The lever of a watch escapement rocks 21,600 times an hour between escape wheel and balance. Design its flat body. Origin on its arbor, x towards the balance, sizes in mm.

- Escape wheel axis at x = -3.5, balance axis at x = 4.9.
- Arbor: seat 0.41, shoulder 0.60.
- Two ruby stones, 1.3 long and 0.3 thick, set with shellac. Entry: locking corner (-0.86, -1.76), 0.50 wide, pointing back at -9.6°. Exit: (-0.69, 1.38), 0.45 wide, at 37.9°. Each lies to the left of that direction.
- Impulse pin: 0.38 across, 1.3 from the balance axis.
- A guard wire, 0.30 across, stands at x = 2.85.
- Fixed corners at x = 2.74, y = ±0.80 must stop the lever at 7.5° each way.
- Tooth force about 0.001 N, so lightness counts more than strength.
- 100,000 a year.

With hardly any force to carry, the body can be thin: 0.2 nickel silver strip, which doesn't rust and isn't magnetic. It is blanked in one stroke, then the arbor's hole is shaved, because the press fit needs a true bore. The hole is 0.40, a press of 0.01.

The shank does the banking, so no separate pins are needed. To touch a corner at 7.5° its half width must be 0.80 cos 7.5° - 2.74 sin 7.5° = 0.435, so it is 0.87 wide.

At its end a 0.42 slot takes the impulse pin with 0.02 at each side, and two flared horns guide the pin in. The guard wire is pressed into a 0.29 hole, with 0.29 of metal on either side.

Two arms reach out to the stones. Their slots follow the stones' outlines with 0.02 all round. That leaves room for shellac, and for shifting a stone when the lock is adjusted.

The part in OpenSCAD (millimetres):

```openscad
// Pallet fork. Its shank is just so wide that it meets the bankings at SWING.

$fn = 96;

SHAKE = 0.02;
TIGHT = 0.01;
PALLET_SPAN = 3.5;
FORK_SPAN = 4.9;
ROLLER_ROOM = 2.3;
BANKING_W = 1.6;
WHEEL_T = 0.2;
ESCAPE_R = 3;
HEEL_R = 3.08;
SWING = 7.5;
LOCK = 2.5;
RUN = 0.5;
DRAW = 14;
EMBRACE = 30;
STONE_ARC = 8;
STONE_L = 1.3;
FORK_NECK = 3.1;
FORK_HORN = [[3.75, 0.95], [3.95, 0.75], [3.58, 0.21], [3.3, 0.21]];
FORK_HEAD = [[-0.35, -1, 0.2], [-0.5, -2.15, 0.1], [0.55, -2.45, 0.3], [0.85, -1.5, 0.4], [0.45, -0.6, 0.3], [0.45, 1, 0.5], [0.8, 2.2, 0.3],
             [0.1, 2.95, 0.3], [-0.85, 2.25, 0.1], [-0.2, 1.3, 0.3], [-0.35, 0.6, 0.3]];
FORK_HOLE = 0.4;
GUARD_D = 0.3;
GUARD_X = 2.85;

function polar(r, angle, about = [0, 0]) = about + r * [cos(angle), sin(angle)];

function unit(v) = v / norm(v);

// The arc that rounds corner p, between its neighbours a and b.
function rounded(a, p, b, r) =
    let (
        u = unit(a - p),
        v = unit(b - p),
        h = acos(u * v) / 2,
        centre = p + unit(u + v) * r / sin(h),
        start = p + u * r / tan(h) - centre,
        turn = sign(cross(-u, v)) * (180 - 2 * h),
        n = ceil($fn * abs(turn) / 360)
    )
    [for (i = [0:n]) centre + turned(start, turn * i / n)];

// A polygon with rounded corners, each given as [x, y, radius].
module outline(corners) {
    n = len(corners);
    points = [for (c = corners) [c.x, c.y]];
    polygon([
        for (i = [0:n - 1])
            each rounded(points[(i + n - 1) % n], points[i], points[(i + 1) % n], corners[i].z)
    ]);
}

// The corners of a polygon that is symmetric about x.
function mirrored(half) = concat(
    [for (p = half) [p.x, -p.y]],
    [for (i = [len(half) - 1:-1:0]) half[i]]
);

// A vector turned about z.
function turned(v, angle) = polar(v.x, angle) + polar(v.y, angle + 90);

function corner(side, r, angle, swing) =
    turned(polar(r, side * EMBRACE + angle, [-PALLET_SPAN, 0]), -side * swing);

// The entry (-1) or exit (1) stone about the pallet arbor. A tooth leaves its locking corner after LOCK, and its far corner RUN before the banking.
function stone(side) =
    let (
        locking = corner(side, ESCAPE_R, -STONE_ARC / 2, SWING - LOCK),
        far = corner(side, HEEL_R, STONE_ARC / 2, RUN - SWING),
        along = turned(unit(locking), DRAW - side * (90 + LOCK)),
        back = locking + along * STONE_L
    )
    [locking, back, far + along * ((back - far) * along), far];

bank = FORK_SPAN - sqrt(pow(ROLLER_ROOM, 2) - pow(BANKING_W, 2) / 4);
half = BANKING_W / 2 * cos(SWING) - bank * sin(SWING);

module shank() {
    polygon(mirrored(concat([[0, half], [FORK_NECK, half]], FORK_HORN)));
}

module holes() {
    circle(d = FORK_HOLE);
    translate([GUARD_X, 0])
        circle(d = GUARD_D - TIGHT);
}

linear_extrude(WHEEL_T)
    difference() {
        union() {
            outline(FORK_HEAD);
            shank();
        }
        for (side = [-1, 1])
            offset(delta = SHAKE)
                polygon(stone(side));
        holes();
    }
```
